- Covers the open band at the upper rear of a printer's frame, behind its electrical cabinet.
- Datum: x from the machine's middle, z up from the middle rail's top, depth rearward from the frame's rear face.
- Rails: flat faces from z −64 to 0 and from z 212 to 276, flush with the posts.
- Posts: slots for M6 nuts at x ±802. Joining bars block them below z 36. Beyond x ±810 the posts' faces curve away.
- The cabinet's wall stands 32 mm in front of the rear face.
- A spool's hanger passes behind the panel; a screw head there leaves 3.6 mm of depth at x 110, z 141.
- Load: a hand leaning with 100 N in the middle of the band.
- Seen from behind, wiped clean between hires.
- 200 a year.

The rails back this cover along both long edges, so it can be thin. A hand's 100 N acts on a strip 212 mm wide. For 1.5 mm aluminium, 0.017 F b² / D gives about 3.5 mm of bending, and the cabinet is 32 mm away. The same 1.5 mm leaves 2.1 mm to the hanger's screw head.

It is a flat laser-cut sheet of 5052, 1630 × 330 mm, from z −59 to 271, so it overlaps each rail by 59 mm and stops short of their outer edges. The sides reach x ±815, 5 mm past the posts' flats, where the curve has fallen away by only 0.3 mm.

Four 6.6 mm holes meet the posts' slots at z 71 and 246, both above the joining bars. Nothing holds the long edges between the posts, so rattling has to be tried on the first unit. The corners are rounded by 3 mm, the cut edges are broken on a router so that they hold the powder coat, and wiping hands stay whole.

The part in build123d (millimetres):

```python
"""Rear panel, built in the machine's coordinates: the middle rail's top is at z = 1129, and the frame's rear face at y = 850."""

from build123d import *

CELL = 32
HALF = 850
POST_SLOT = HALF - 1.5 * CELL
CLEAR = {3: 3.4, 4: 4.5, 5: 5.5, 6: 6.6, 8: 9}
BOX_T = 1.5
REAR_W, REAR_Z, REAR_SCREW_ZS = 1630, (1070, 1400), (1200, 1375)
DOWN = (Align.CENTER, Align.CENTER, Align.MAX)
CUT = Mode.SUBTRACT


def holes(face, points, d, depth):
    with Locations(*[face * Pos(*p) for p in points]):
        Cylinder(d / 2, depth, align=DOWN, mode=CUT)


def front(y):
    """The plane at that y, seen from the front: x to the right, z up."""
    return Plane.XZ.offset(-y)


with BuildPart() as p:
    with BuildSketch(front(HALF + BOX_T)):
        with Locations((0, sum(REAR_Z) / 2)):
            RectangleRounded(REAR_W, REAR_Z[1] - REAR_Z[0], 3)
    extrude(amount=BOX_T)
    holes(front(HALF).location, [(side * POST_SLOT, z) for side in (-1, 1) for z in REAR_SCREW_ZS], CLEAR[6], BOX_T)

result = p.part
```
